A wheel suspension arm on a delivery robot needs a hard, smooth journal to swing on, through about 14 degrees in all. The arm has two bronze bushes with a 10 mm bore, each 10 mm long, and their outer flange faces are 42 mm apart. On either side stands a steel cheek with a 6.2 mm hole, and an M6 bolt clamps the cheeks against the journal's ends with up to 9 kN. The arm must stay free when the bolt is tight. Each bush can press on the journal with 450 N. Floors are mopped, so some damp reaches it. The yearly need is 400.

The bolt has to clamp something other than the arm. A sleeve 42.4 mm long does this: it stands 0.4 mm proud of the 42 mm over the flanges, and that is the arm's end play.

I turn it from C45 and black it. The outside is 9.96 mm, for a running fit in the 10 mm bushes, and the 6.4 mm bore passes the M6 bolt. Chamfers of 0.3 mm lead it into the bronze without scraping.

They leave an end face of π/4 x (9.36² - 6.4²) = 37 mm², so 9 kN presses it with about 245 MPa, which C45 bears. On the bushes, 450 N over 10 x 10 mm is 4.5 MPa, low for slow swinging on bronze. Blacking gives only light protection, so the sleeve needs a film of oil.

CAD program (CadQuery, mm):

```python
"""Pivot sleeve."""

import cadquery as cq

bush_d = 10
pivot_l = 42.4

sleeve_size = (bush_d - 0.04, 6.4, pivot_l)


def bushing(d, bore, length):
    return (
        cq.Workplane("XY")
        .circle(d / 2)
        .extrude(length)
        .faces("<Z or >Z")
        .chamfer(0.3)
        .cut(cq.Workplane("XY").circle(bore / 2).extrude(length))
    )


result = bushing(*sleeve_size)
```
